A swinging mast with an air slide moves wafers on and off a grinding chuck. This part reaches from the slide to the vacuum pad that holds the wafer. Datum: the swing axis, at the height of the centre of the slide's screw pattern.

- Slide: upright face 9.5 mm beside the plane through swing axis and pad axis, with four M6 threads, 66 mm across and 40 mm high.
- Pad carrier: flat top 117 mm above the datum, 540 mm out, with two M5 threads 44 mm apart along the arm.
- Pad and carrier weigh about 3 kg. If the pad sticks, the slide pulls with up to 245 N.
- Motion: swings at 120°/s, lifts 50 mm.
- Vacuum arrives at the mast end in a 4 mm tube. It must leave from the underside, 144 mm short of the pad's axis, with no hose along the arm.
- Water and slurry drip on it.
- 60 a year.

Slide and pad lie in nearly the same upright plane, so the arm can be one flat piece: an L milled from 19.05 mm plate of 6061, anodised. Half its thickness brings it exactly from the slide's face to the pad's plane. No joint has to be kept square.

The leg is 80 mm wide and takes the four M6 screws. The beam is 40 mm deep at the mast end and tapers to 18 mm, as the bending moment does. At the vacuum outlet, 245 N × 144 mm bends the 19 × 18 mm section, less its holes: about 43 MPa. At the tip two M5 screws go down into the pad carrier, with sunk heads.

The vacuum runs inside the beam, in a 4 mm hole gun-drilled 440 mm deep from the mast end. The inlet fitting screws into its mouth, so no plug is needed. The hole stops short of the carrier's screws and meets the outlet port, which is drilled from below.

CAD program (OpenSCAD, mm):

```openscad
// Transfer arm. Origin: on the swing axis, 260 below the brief's datum; the arm runs along x, and z is up.

$fn = 96;

BED_Z = 640;
WORK_Z = 920;
ARM_R = 540;
PAD_OVERTRAVEL = 3;
CLEAR_5 = 5.5;
CLEAR_6 = 6.6;
HEAD_5 = 8.5;
eps = 0.01;

// Directions to drill in, as rotations of +z
X = [0, 90, 0];
Z = [0, 0, 0];
BACK = [90, 0, 0];  // towards -y

function pair(half, middle = 0) = [middle - half, middle + half];

function unit(v) = v / norm(v);

// The points of corner b between a and c, rounded to radius r
function corner(a, b, c, r) =
    r == 0 ? [b] :
    let (
        u = unit(a - b),
        v = unit(c - b),
        half = acos(u * v) / 2,
        centre = b + unit(u + v) * r / sin(half),
        from = b + u * r / tan(half) - centre,
        start = atan2(from.y, from.x),
        sweep = -sign(cross(u, v)) * (180 - 2 * half),
        steps = ceil($fn * abs(sweep) / 360)
    )
    [for (k = [0:steps]) centre + r * [cos(start + sweep * k / steps), sin(start + sweep * k / steps)]];

// A polygon of corners [u, v, radius]
module outline(corners) {
    n = len(corners);
    points = [for (c = corners) [c[0], c[1]]];
    polygon([for (i = [0:n - 1])
        each corner(points[(i + n - 1) % n], points[i], points[(i + 1) % n], corners[i][2])]);
}

module drill(spots, way, d, start, end) {
    for (p = spots)
        translate(p) rotate(way) translate([0, 0, start])
            cylinder(d = d, h = end - start);
}

// Push-in elbow for a 4 mm tube
ELBOW_D = 5;
ELBOW_PITCH = 0.8;
ELBOW_LONG = 4;
ELBOW_DEEP = ELBOW_LONG + 2 + ceil(1.5 * ELBOW_PITCH);

SWING_ACTUATOR_HIGH = 85;

// Air slide
SLIDE_STROKE = 50;
SLIDE_WIDE = 80;

WORK = WORK_Z - BED_Z;
SEAT_T = 25;
MAST_FOOT = SEAT_T + SWING_ACTUATOR_HIGH;
ARM_T = 19.05;
ARM_LEG = 40;
ARM_TIP = 18;
ARM_SLIDE_Z = MAST_FOOT + 125;
PAD_T = 20;
PAD_Z = WORK + SLIDE_STROKE - PAD_OVERTRAVEL;
GUIDE_LONG = 30;
SPIDER_TOP = PAD_T + GUIDE_LONG;
SPIDER_GRIP = 12;
ARM_LOW = PAD_Z + SPIDER_TOP;
ARM_OUTLET_AT = [ARM_R - 144, 0, ARM_LOW];
ARM_PORT_AT = [-ARM_LEG, 0, ARM_LOW + 12];

tip = ARM_R + 30;
root = ARM_SLIDE_Z + SLIDE_STROKE / 2 - 30;
top = ARM_LOW + ARM_TIP;

slide_spots = [for (x = pair(SLIDE_WIDE / 2 - 7), z = pair(20, ARM_SLIDE_Z + SLIDE_STROKE / 2)) [x, ARM_T / 2, z]];
spider_spots = [for (x = pair(22, ARM_R)) [x, 0, ARM_LOW]];

difference() {
    rotate([90, 0, 0])
        linear_extrude(ARM_T, center = true)
            outline([
                [-ARM_LEG, root, 5],
                [ARM_LEG, root, 5],
                [ARM_LEG, ARM_LOW, 30],
                [tip, ARM_LOW, 0],
                [tip, top, 3],
                [ARM_OUTLET_AT.x - 16, top, 0],
                [-ARM_LEG, ARM_LOW + 40, 15]
            ]);

    // Screws to the slide's table
    drill(slide_spots, BACK, CLEAR_6, -eps, ARM_T + eps);

    // Screws to the pad carrier (the spider), with their heads sunk into the tip
    drill(spider_spots, Z, CLEAR_5, -eps, SPIDER_GRIP + eps);
    drill(spider_spots, Z, HEAD_5 + 1, SPIDER_GRIP, SPIDER_GRIP + ARM_TIP);

    // Ports of the elbows
    drill([ARM_PORT_AT], X, ELBOW_D, -eps, ELBOW_DEEP);
    drill([ARM_OUTLET_AT], Z, ELBOW_D, -eps, ELBOW_DEEP);

    drill([ARM_PORT_AT], X, 4, -eps, ARM_LEG + ARM_OUTLET_AT.x + 4);  // vacuum runs inside the arm
    drill([ARM_OUTLET_AT], Z, 3.5, -eps, 12);
}
```
